Design the main body of a centrifuge rotor. It carries six bottles, 62 × 120 mm and 350 g full, at a fixed angle at 14,000 rpm, with at least 27,000 g at the largest cavity radius. Peak stress may reach 0.6 of yield.

Heights count from the face on which the lid lands. The lid is 203.2 mm across; its lip, 190.3 mm across and 4.9 mm deep, with its outer edge chamfered 0.5 mm, carries a seal for a 190.5 mm bore. A steel hub comes in from below: its 34.8 mm flange, chamfered 0.8 mm, bears upwards at −40 mm, and above that is a 25.42 mm seat. The hub's nut, 31.5 mm across, bears down at −19 mm and rises to +7 mm. Together they clamp with 15 kN. The spindle needs a 35 mm passage from below. Bottles must draw out past the nut.

Room: 325 mm across, 146 mm down. Spills, ethanol and steam at 121 °C. The rotor gets balanced. 600 a year.

Each bottle pushes outwards with 0.35 × 0.0865 × 1,466² = 65 kN, so this is a fatigue part. I choose 7075-T6, die forged so that the grain lies in the plane of the hoop stress, then turned and milled on five axes and anodised.

Six 62.5 mm bores lean at 25°, 112 mm deep. Their outer corners reach 137.2 mm, which is 30,100 g. The floor corners have a 9 mm radius against fatigue. Outside, a 26° wall and a 20 mm shoulder radius keep 6.7 to 8.4 mm of metal beyond the bores, and the body is 292 mm across. Only about 2 mm is left between mouths just under the deck's broken edges, the most stressed place.

The boss is 21 mm thick between flange and nut. Its 25.4 mm bore takes the hub with 0.02 mm of grip, little enough to spare the alloy from stress corrosion. The rim's bore opens at 15° to lead the seal in. Underneath, a shallow cone guides the spindle, and a flat ring in it is skimmed for balance.

The model, in CadQuery:

```python
"""Body. Heights count from its foot here; the lid lands at HEIGHT, the brief's zero."""

import math
import cadquery as cq

EDGE = 0.5  # broken edges
HEIGHT = 140
RIM_D, RIM_BORE, RIM_H, RIM_EDGE = 203.2, 190.5, 9, 1.3  # 8 and 7 1/2 inch
RIM_LEAD, RIM_LEAD_ANGLE = 1.6, 15  # leads the lid's O-ring in
WALL_ANGLE, SHOULDER_R = 26, 20
FOOT_D = 196
DECK_DROP, DECK_BLEND = 5, 1.2  # the deck meets the rim's bore this far down
BOSS_D, BOSS_BASE_D, BOSS_TOP, BOSS_BLEND = 45, 65, 121, 3
GUIDE_D, GUIDE_H = 116, 10  # cone that leads the spindle to the bore
RING_D, RING_BORE = 90, 84  # flat ring in that cone, skimmed to balance the rotor
SPINDLE_BORE, ENTRY_D, ENTRY_H = 35, 42, 5
SEAT_D, SEAT_Z, SEAT_BLEND = 25.4, 100, 0.8  # the hub's 1 inch seat and its shoulder, in the boss, which hardly grows at speed
CAVITIES, CAVITY_ANGLE, CAVITY_START = 6, 25, 33
CAVITY_D, CAVITY_CORNER = 62.5, 9
CAVITY_DEPTH = 112  # the bottle stands 5 to 8 proud and is drawn by its cap
CAVITY_CIRCLE = 129  # through the middles of the mouths
LEAD_IN = 0.3


def tan(angle):
    return math.tan(math.radians(angle))


def deck_z(d):
    """Height of the dished deck, which is square to the cavities."""
    return HEIGHT - DECK_DROP - (RIM_BORE - d) / 2 * tan(CAVITY_ANGLE)


def guide_z(d):
    return GUIDE_H * (GUIDE_D - d) / (GUIDE_D - ENTRY_D)


SHOULDER_Z = ((RIM_D - FOOT_D) / 2 + (HEIGHT - RIM_H) * tan(WALL_ANGLE)) / (tan(WALL_ANGLE) + 1 / tan(CAVITY_ANGLE))
SHOULDER_D = FOOT_D + 2 * SHOULDER_Z / tan(CAVITY_ANGLE)
CAVITY_MOUTHS = [
    cq.Location((0, 0, 0), (0, 0, 1), CAVITY_START + k * 360 / CAVITIES)
    * cq.Location((CAVITY_CIRCLE / 2, 0, deck_z(CAVITY_CIRCLE)), (0, 1, 0), -CAVITY_ANGLE)
    for k in range(CAVITIES)
]
RIM_FLARE = 2 * RIM_LEAD * tan(RIM_LEAD_ANGLE)


def outline(corners):
    """Half section of a turned piece. A corner is (diameter, z), or (diameter, z, radius) where it is rounded."""
    points = [cq.Vector(d / 2, z, 0) for d, z, *_ in corners]
    half = cq.Sketch().face(cq.Wire.makePolygon(points, close=True))
    for d, z, radius in (corner for corner in corners if len(corner) == 3):
        half = half.vertices(cq.selectors.NearestToPointSelector((d / 2, z, 0))).fillet(radius).reset()
    return half


BODY_GUIDE = [(GUIDE_D, 0), (RING_D, guide_z(RING_D)), (RING_D, guide_z(RING_BORE)), (RING_BORE, guide_z(RING_BORE)), (ENTRY_D, GUIDE_H)]
BODY_BORE = [(SPINDLE_BORE, GUIDE_H + ENTRY_H), (SPINDLE_BORE, SEAT_Z, SEAT_BLEND), (SEAT_D + 2 * EDGE, SEAT_Z), (SEAT_D, SEAT_Z + EDGE)]
BODY_SEAT = [(SEAT_D, BOSS_TOP - LEAD_IN), (SEAT_D + 2 * LEAD_IN, BOSS_TOP)]
BODY_BOSS = [(BOSS_D, BOSS_TOP), (BOSS_BASE_D, deck_z(BOSS_BASE_D), BOSS_BLEND)]
BODY_DECK = [(RIM_BORE, deck_z(RIM_BORE), DECK_BLEND), (RIM_BORE, HEIGHT - RIM_LEAD), (RIM_BORE + RIM_FLARE, HEIGHT)]
BODY_RIM = [(RIM_D - 2 * RIM_EDGE, HEIGHT), (RIM_D, HEIGHT - RIM_EDGE), (RIM_D, HEIGHT - RIM_H)]
BODY_SHOULDER = [(SHOULDER_D, SHOULDER_Z, SHOULDER_R), (FOOT_D, 0)]

cavity = (
    cq.Workplane("XY", origin=(0, 0, -CAVITY_DEPTH))
    .circle(CAVITY_D / 2)
    .extrude(CAVITY_DEPTH + DECK_DROP)
    .faces("<Z")
    .edges()
    .fillet(CAVITY_CORNER)
)
body = (
    cq.Workplane("XZ")
    .placeSketch(outline(BODY_GUIDE + BODY_BORE + BODY_SEAT + BODY_BOSS + BODY_DECK + BODY_RIM + BODY_SHOULDER))
    .revolve(360, (0, 0, 0), (0, 1, 0))
)
for mouth in CAVITY_MOUTHS:
    body = body.cut(cavity.val().moved(mouth))
body = body.edges("%BSPLINE").chamfer(EDGE)

result = body
```
